At a robot's wrist, a pin is pressed into one ear of the wrist housing, and this piece supports the pin's free end in the other ear. From the wrist's middle, that ear reaches from 62 to 138 mm with a 70 mm bore; outside it is an 80 mm recess, closed from 145 mm on by a cover. The pin is 49.95 mm across, ends at 108 mm and has an M16 thread in its end. The screw's 80 kN must pass through this piece into a tapered bearing's inner ring, 50 mm bore, whose outer face stands at 46 mm. A lip seal for a 60 mm shaft rubs between 49 and 57 mm. The pivot carries about 15 kN across its axis. 500 a year; dust and wash water.

The piece has three jobs: it fills the gap between pin and ear, passes the screw's force to the bearing and gives the seal its track.

It is turned and bored from 42CrMo4. Outside, 69.95 mm slides in the ear, so the screw can draw it up until the ring is tight. The nose is 60 mm across, as the seal asks, and its 50 mm bore leaves a 5 mm wall. Chamfers leave 518 mm² of its end face, where 80 kN presses with 154 MPa. The screw's head presses harder: 24 mm across, on a hole chamfered to 19.5 mm, it has at most 154 mm² and so at least 520 MPa. Mild steel would yield there; quenched and tempered 42CrMo4 holds.

The 50 mm bore ends on a floor at 110 mm, 2 mm beyond the pin's tip, so it never bottoms on the pin and the whole clamping force reaches the ring. The floor is 16 mm thick, with a 17.5 mm hole for the M16 and a 28 mm counterbore that sinks its head. The outer end stands at 144 mm, 1 mm under the cover.

CAD program (CadQuery, mm):

```python
"""Wrist sleeve. Z = 0 is the wrist's middle; this ear lies toward -Z, so the brief's 46 mm is Z = -46."""

import cadquery as cq

FORK_OUT = 150
NOSE_HALF = 58
WRIST_TAPER_WIDE = 20  # tapered roller bearing 32010 X
CLEAR = {3: 3.4, 4: 4.5, 5: 5.5, 6: 6.6, 8: 9, 10: 11, 12: 13.5, 16: 17.5, 20: 22, 24: 30}
SLIP = 0.05
PIN_D = 70
WRIST_SEAT = 26


def fork_sleeve(bearing, ear_in, ear_out, chamfer=1):
    """Slides in the far ear, on the pin's end."""
    start, shoulder, end = 6 - ear_out, -ear_in, -bearing
    mouth, seat = 24 - ear_out, 40 - ear_out
    body, nose = (PIN_D - SLIP) / 2, 60 / 2
    entry, screw, recess = 28 / 2, CLEAR[16] / 2, 50 / 2

    # (radius, height), up the outside and back down the bore
    outside = [
        (body - chamfer, start),
        (body, start + chamfer),
        (body, shoulder - chamfer),
        (body - chamfer, shoulder),
        (nose, shoulder),
        (nose, end - chamfer),
        (nose - chamfer, end),
    ]
    inside = [
        (recess + chamfer, end),
        (recess, end - chamfer),
        (recess, seat),
        (screw + chamfer, seat),
        (screw, seat - chamfer),
        (screw, mouth + chamfer),
        (screw + chamfer, mouth),
        (entry, mouth),
        (entry, start + chamfer),
        (entry + chamfer, start),
    ]
    return (
        cq.Workplane("XZ")
        .polyline(outside + inside)
        .close()
        .revolve(360, (0, 0, 0), (0, 1, 0))
    )


WRIST_FORK = (WRIST_SEAT + WRIST_TAPER_WIDE, NOSE_HALF + 4, FORK_OUT)

result = fork_sleeve(*WRIST_FORK)
```
